Two lugs on the front of a basket's tilting head take the push of its levelling cylinder. Behind each lug, inside the head, something must lead the force into the structure: that is this part. Positions are forward and up from the head's hinge pin.

- Each lug is 40 mm thick, with its middle 60 mm from the centre line. It stands on a 20 mm front plate, whose rear face is at 530 mm, from 195 to 318 mm up. Its tail runs back 115 mm under the bottom plate and is welded to it.
- Top plate: underside at 318 mm.
- Bottom plate: upper face rises from (130, 70) to (530, 195). It goes on after this part, and has a wide opening whose front edge is 411 mm forward, for welding from below.
- The cylinder pushes each lug at (700, 150) with up to 184 kN, forward and, as the head tilts, 26° to 42° upward.

80 a year.

The push passes below the front plate, so it pulls the lug's lower end forward and presses its upper end back. By leverage, at the steepest push, about 330 kN goes into the bottom plate and 190 kN into the top plate. A 20 mm front plate alone would bend between them.

The rib continues the lug behind that plate, so it has the lug's thickness, 40 mm, and stands in line with it. It is flame-cut from S355 and fills the space between top, front and bottom plates: 123 mm high at the front and 159 mm at the rear, with a lower edge that follows the slope.

Its length is 115 mm. The rear edge is then 4 mm ahead of the opening in the bottom plate, where a welder can reach it. Over the 120 mm of sloping edge, the whole pull would give 330,000 / (120 × 40) = 69 N/mm² in the rib. The fillet welds along both sides of that edge have less section and need a throat of 8 mm: 330,000 / (2 × 120 × 8) = 172 N/mm², where about 240 is allowed on S355. But the pull enters the rib by the lower half of its front edge, where the same welds would bear 330,000 / (2 × 62 × 8) = 333 N/mm², which is too much. So the rib can't do without the lug's tail, which needs the same welds along both sides of its 115 mm. It is the shorter way into the bottom plate and should take at least half the pull, which leaves 166 N/mm² or less at the rib's front edge.

The model, in OpenSCAD:

```openscad
// Knuckle rib, behind a lug of the tilting head. x is forward and y up from the head's hinge pin; z is across, from the rib's own middle.

$fn = 96;

PLATE = 20;
EYE_LUG_T = 40;
KNUCKLE_X = [0, 550];
KNUCKLE_TOP = 318;
KNUCKLE_CHIN = 195;
KNUCKLE_BELLY = [130, 70];
KNUCKLE_RIB = 115;

function heading(a, b) = atan2(b[1] - a[1], b[0] - a[0]);

KNUCKLE_FACE = KNUCKLE_X[1] - PLATE;
BELLY = [KNUCKLE_BELLY, [KNUCKLE_FACE, KNUCKLE_CHIN]];

rear = KNUCKLE_FACE - KNUCKLE_RIB;

module rib() {
    linear_extrude(EYE_LUG_T, center = true)
        polygon([
            [rear, KNUCKLE_CHIN - KNUCKLE_RIB * tan(heading(BELLY[0], BELLY[1]))],
            BELLY[1],
            [KNUCKLE_FACE, KNUCKLE_TOP],
            [rear, KNUCKLE_TOP]
        ]);
}

rib();
```
